- Crown moulding along the right side of a tall cabinet in the style of about 1900, where a row of small teeth is usual.
- It covers the top 60 mm of a side 310 mm deep and 22 mm thick, from the front corner to the rear edge.
- A front length meets it at the corner at 45 degrees and repeats whatever profile is chosen here.
- The side's grain is upright, so its depth can change by about 1.5 % either way over the year. The moulding must not split it or open at the corner.
- A 4 x 40 mm screw with a 2.5 mm cup washer can come from inside the cabinet, 150 mm from the rear and 50 mm above the moulding's lower edge. The side has a slot there, 12 mm long from front to rear and 4.5 mm high.
- Carries only its own weight. 100 a year.

The moulding keeps its length while the side behind it moves, so it is fixed firmly only at the front mitre. One screw through the side's slot holds the rest. Its 2.8 mm pilot hole is 18 mm deep; the screw enters by about 15 mm, and the profile is thick enough there to cover it.

It is oak, with the grain along its length, moulded in one profile 60 mm high that flares out to 35 mm. The front end is mitred and the rear end is square, flush with the cabinet's back when it is made. Over the year the side's 1.5 % leaves that end up to about 4.7 mm behind the back or short of it.

The teeth come from a plain band that stands out 14 mm. A 4 mm cutter notches it 5 mm deep at a 10 mm pitch, which leaves teeth 6 mm wide, except at the ends: the corner tooth is 17 mm wide and the last one at the rear 3 mm. The gaps have round ends at the top, as the cutter leaves them, so no hand work is needed.

The model, in FreeCAD:

```python
"""Right cornice, lying on its back: x runs to the rear from the middle of its length, y up from its lower edge, z out from the cabinet's side."""

import math

import FreeCAD as App
import Part
from FreeCAD import Vector

TOWER_DEPTH = 310
CORNICE_H, CORNICE_OUT, DENTIL_PITCH = 60, 35, 10
DENTIL_GAP = 4  # with round ends
CORNICE_SCREW = (-150, 50)  # the side lengths are glued only at their mitres, and screwed through slots


def trace(points):
    """Lines through (x, y) points; a third number is the radius of an arc to that point, positive clockwise."""
    edges = []
    start = Vector(*points[0])
    for p in points[1:] + points[:1]:
        end = Vector(p[0], p[1], 0)
        if len(p) > 2:
            chord = end - start
            sagitta = abs(p[2]) - math.sqrt(p[2] ** 2 - (chord.Length / 2) ** 2)
            left = Vector(-chord.y, chord.x, 0).normalize()
            middle = (start + end) * 0.5 + left * math.copysign(sagitta, p[2])
            edges.append(Part.Arc(start, middle, end).toShape())
        else:
            edges.append(Part.LineSegment(start, end).toShape())
        start = end
    return Part.Face(Part.Wire(edges))


CORNICE = [(0, 0), (0, 4), (7, 4, 3.6), (24, 4), (28, 9, -6), (28, 14), (37, 14), (37, 17), (40, 17), (48, 25, -13), (53, 32, 8), (53, CORNICE_OUT),
           (CORNICE_H, CORNICE_OUT), (CORNICE_H, 0)]  # height, projection
DENTIL_BAND = (28, 37, 9)  # its edges, and the floor between the teeth
length = TOWER_DEPTH

piece = trace(CORNICE).extrude(Vector(0, 0, length + CORNICE_OUT))
# height to y, projection to z, length to x
piece.Placement = App.Placement(Vector(-length / 2 - CORNICE_OUT, 0, 0), App.Rotation(Vector(1, 1, 1), 120))

# the mitre at the left end
mitre = Part.Face(Part.makePolygon([
    Vector(-length / 2, 0, 0),
    Vector(-length / 2 - CORNICE_OUT, 0, CORNICE_OUT),
    Vector(-length / 2 - CORNICE_OUT, 0, 0),
    Vector(-length / 2, 0, 0),
])).extrude(Vector(0, CORNICE_H, 0))

r = DENTIL_GAP / 2
top = DENTIL_BAND[1] - r
bottom = DENTIL_BAND[1] - 16 + r
gap = trace([(-r, top), (r, top, r), (r, bottom), (-r, bottom, r)]).extrude(Vector(0, 0, CORNICE_OUT))
count = length // DENTIL_PITCH
gaps = [gap.translated(Vector((i - (count - 1) / 2) * DENTIL_PITCH, 0, DENTIL_BAND[2])) for i in range(count)]

screw = Part.makeCylinder(2.8 / 2, 18, Vector(CORNICE_SCREW[0] + length / 2, CORNICE_SCREW[1], 0))

result = piece.cut(mitre).cut(gaps).cut(screw).removeSplitter()
Part.show(result)
```
